Between the first two drives of a humanoid robot's right shoulder, a bracket must carry the whole arm and up to 65 N m about either drive's axis; 50 are needed a year. From the first drive's output face (z outward along its axis, x forward), that output has a 17.96 mm spigot, six M3 threads on a 31 mm circle (first at 30° from x) and a 3 mm pin on the circle at x; a cable of about 4 mm leaves its centre toward the rear. The second drive, 62 mm across, lies along x with its axis at z = 58 and its mounting face at x = 35, looking forward, with a 44.96 mm spigot 2 mm high, six M3 threads on a 54 mm circle (one straight outward) and a 3 mm pin on it, 45° below the outward direction; its 37 mm output turns at x = 42. On that output the next bracket swings, from x = 42 forward: it is 40 mm across, with an arm 24 mm wide that goes from 46° inward of straight down, by way of outward, to 150°; 40 mm from the axis this arm turns back over the second drive.

The two faces stand at right angles, so the bracket is an angle: an 8 mm flange on the first output, and a ring 64 mm across and 6 mm thick round the second drive's front. It is milled from one block of 7075-T6, so no joint can work loose.

The legs meet over a width of 30 mm, and there 65 N m twists the upright. At 6 mm thick the shear would be 65,000 / (0.29 x 30 x 6²) = 208 MPa. A rib adds 3 mm at the root and brings it to about 99 MPa. It stands 2 mm ahead of the second output's face, and its slanted edge keeps it 5 mm clear of the next bracket. The second drive's 65 N m twists the 8 mm flange instead, and that is the higher stress: 65,000 / (0.28 x 30 x 8²) = 121 MPa, about half of the 250 MPa at which a thick block of 7075-T6 yields in shear. The inner corner has a 5.5 mm fillet.

Bores of 18 and 45 mm centre the bracket on the drives, and pin holes fix the angle. All screw heads are sunk. The next bracket's arm turns back 40 - 32 = 8 mm outside the ring. The second drive clears the flange by 58 - 31 - 8 = 19 mm, and the cable leaves to the rear through a channel 7 mm wide and 5.2 mm deep.

CAD program (OpenSCAD, mm):

```openscad
// Shoulder pitch bracket right.

$fn = 96;
eps = 0.01;

SHOULDER_OUT = 58;
SHOULDER_ROLL_X = 42;
CLEAR = 3.4;
COUNTERBORE = 6.2;
LEAD_IN = 0.3;  // chamfer on seats and spigots
CLOCK_LOOSE = 3.03;
CLOCKING = 45;  // where the mounting face's pin lies in the shoulder roll's ring
SPIGOT_HIGH = 2;

// Arm drive
od = 62;
face = 7;  // mounting face
spigot = 45;
mount = [3, 54, 6];  // thread, circle, count
flange = 37;
pilot = 18;
output = [3, 31, 6];  // thread, circle, count
tube = 8;  // cable tube

ARM_PLATE = 8;
ROOT_FILLET = 5.5;

ring = od / 2 + 1;  // outer radius of the bracket ring that carries the drive
back = SHOULDER_ROLL_X - face;
front = SHOULDER_ROLL_X - 1;
root = [-24, 6];  // from and to in y, where the legs meet
rib = 3;  // how much thicker the plate is toward +x

function polar(radius, angle) = radius * [cos(angle), sin(angle)];

// The places of a pattern (thread, circle, count); none lies toward +x.
function bolt_circle(pattern) =
    [for (k = [0 : pattern[2] - 1]) polar(pattern[1] / 2, 360 / pattern[2] * (k + 0.5))];

function sunk(thread) = thread + 0.2;

module holes(places, diameter, start, end) {
    for (p = places)
        translate([p[0], p[1], start])
            cylinder(d = diameter, h = end - start);
}

// A seat with a lead-in, from z = 0 up.
module bored(diameter, depth) {
    translate([0, 0, -eps]) {
        cylinder(d = diameter, h = depth + eps);
        cylinder(r1 = diameter / 2 + LEAD_IN + eps, r2 = diameter / 2 - LEAD_IN, h = 2 * LEAD_IN + eps);
    }
}

// Holes for cap screws whose heads lie just under the face at z = thick. beyond: how far a rib may rise from that face.
module counterbored(pattern, thick, beyond = 0) {
    holes(bolt_circle(pattern), CLEAR, -eps, thick + eps);
    holes(bolt_circle(pattern), COUNTERBORE, thick - sunk(pattern[0]), thick + beyond + eps);
}

// Pilot bore, screw holes and pin hole in a plate that lies on a drive's output.
module output_seat() {
    bored(pilot, ARM_PLATE + eps);
    counterbored(output, ARM_PLATE);
    holes([polar(output[1] / 2, 0)], CLOCK_LOOSE, -eps, ARM_PLATE + eps);
}

// Spigot bore, screw holes and pin hole in a ring that carries a drive.
module drive_seat() {
    thick = front - back;
    holes([[0, 0]], flange + 2, -eps, thick + rib + eps);
    bored(spigot, SPIGOT_HIGH + 0.2);
    counterbored(mount, thick, rib);
    holes([polar(mount[1] / 2, CLOCKING)], CLOCK_LOOSE, -eps, thick + rib + eps);
}

// One leg of an angle: a round end (u, v, radius), necked to the width root where it runs from start past the other leg's inner face.
module leaf(wheel, start, inner) {
    way = sign(start - inner);
    neck = inner - way * 1.7 * ROOT_FILLET;
    r = ROOT_FILLET + 0.7;
    end = start + way * 3 * r;
    difference() {
        offset(r = r) offset(delta = -r)
            offset(r = -r) offset(delta = r)
                union() {
                    hull() {
                        translate([wheel[0], wheel[1]]) circle(wheel[2]);
                        polygon([[wheel[0], wheel[1]], [neck, root[0]], [neck, root[1]]]);
                    }
                    translate([min(neck, end), root[0]])
                        square([abs(end - neck), root[1] - root[0]]);
                }
        translate([way > 0 ? start : start - 100, -50]) square(100);
    }
}

module plate() {
    leaf([SHOULDER_OUT, 0, ring], 0, ARM_PLATE);
}

// Where the plate is thicker, in (z, y).
module rib_area() {
    r = 5;
    turn = atan2(16, 23);
    hull() {
        polygon([[-10, 10], [20, 10], [36, -40], [-10, -40]]);
        translate([36 - r, -13 - r * tan(turn / 2)]) circle(r);
    }
}

// A round flange on z = 0, and a round plate between x = back and front.
module angle_piece() {
    r = ROOT_FILLET;
    linear_extrude(ARM_PLATE)
        leaf([0, 0, flange / 2 + 1.5], front, back);
    translate([front, 0, 0]) rotate([0, -90, 0])
        linear_extrude(front - back) plate();
    translate([front + rib, 0, 0]) rotate([0, -90, 0])
        linear_extrude(rib + 1)
            intersection() {
                plate();
                rib_area();
            }
    translate([0, root[1], 0]) rotate([90, 0, 0])
        linear_extrude(root[1] - root[0])
            polygon(concat(
                [[back + 1, ARM_PLATE - 1], [back - r, ARM_PLATE - 1]],
                [for (k = [0 : 24]) [back - r, ARM_PLATE + r] + polar(r, 270 + 90 * k / 24)],
                [[back + 1, ARM_PLATE + r]]
            ));
}

// A flange on the first drive's output (z = 0), and a ring for the second drive, whose output points to +x.
module shoulder_pitch_bracket_left() {
    wide = tube / 2 - 0.5;
    difference() {
        angle_piece();
        output_seat();
        translate([back, 0, SHOULDER_OUT]) rotate([90, 0, 90]) drive_seat();
        // the way that the cable leaves
        translate([-od / 2, -wide, ARM_PLATE * 0.35])
            cube([od / 2, 2 * wide, ARM_PLATE * 0.65 + eps]);
    }
}

mirror([0, 1, 0]) shoulder_pitch_bracket_left();
```
